This is the fixed roof slope of a small hanging nest box, and half of what the house hangs from.

Datum: the ridge, at the house's mid-length.

- It lies at 45 degrees on two gables, each 6 mm thick and centred 54 mm either side of mid-length. Their outer faces are at ±57.
- At the ridge it meets the opposite roof board on a vertical plane.
- A 12 mm rope knot bears on its underside 12 mm down the slope, 6 mm forward of mid-length, and pushes it off the gables with 39 N.
- The side wall's face is 54 mm from the centre line. Its vents start 172 mm above the floor; the gables peak at 240.
- The house hangs 4.1 degrees off upright, with this side high. Drips must still miss the wall.
- The base board below ends 75 mm from the centre line and at least 77 mm from mid-length; stay inside it.
- Rain, sun and frost; 3,000 a year.

Drips set the width. The board is 103 mm down the slope, which puts its lower edge 14.6 mm out from the wall and 171 mm above the floor. At the 4.1 degree lean a drip drifts 171 x tan 4.1° = 12 mm, so it clears the wall's foot by about 2 mm. A wider eave would soon pass the base board, as this one ends 73 mm from the centre line.

The length of 145 mm covers each gable by 15.5 mm. The material is 6 mm spruce, sawn, with the ridge edge cut plumb to close against the other slope.

Glue and four 2 mm screws hold it to the gables, 25 and 65 mm down the slope. The knot pushes above them, so without the glue the upper pair would carry up to 39 x 53/40 = 52 N, about 29 N of it at the front. The heads are countersunk flush and painted over.

CAD program (FreeCAD, mm):

```python
"""Left roof."""

import FreeCAD as App
import Part
from FreeCAD import Vector
from math import radians, tan

BOARD = 6
PITCH = 45
BODY_D = 114
ROOF_L = 145
ROOF_W = 103
CLEAR = 2.2
SINK = 4
ROOF_SCREW_S = (25, 65)
SLOPE = tan(radians(PITCH))
GABLE_Y = (BODY_D - BOARD) / 2
ROOF_SCREWS = [(s, j * GABLE_Y) for s in ROOF_SCREW_S for j in (-1, 1)]


def roof_section(width):
    """A roof board with a plumb-cut upper edge, as (down the slope, out of the roof)."""
    return [(0, 0), (BOARD * SLOPE, -BOARD), (width, -BOARD), (width, 0)]


def roof_board(width, length):
    points = [Vector(x, -length / 2, z) for x, z in roof_section(width)]
    face = Part.Face(Part.makePolygon(points + points[:1]))
    return face.extrude(Vector(0, length, 0))


roof = roof_board(ROOF_W, ROOF_L)
for x, y in ROOF_SCREWS:
    shank = Part.makeCylinder(CLEAR / 2, BOARD, Vector(x, y, -BOARD))
    head = Part.makeCone(0, SINK / 2, SINK / 2, Vector(x, y, -SINK / 2))
    roof = roof.cut(shank.fuse(head))

result = roof
Part.show(result)
```
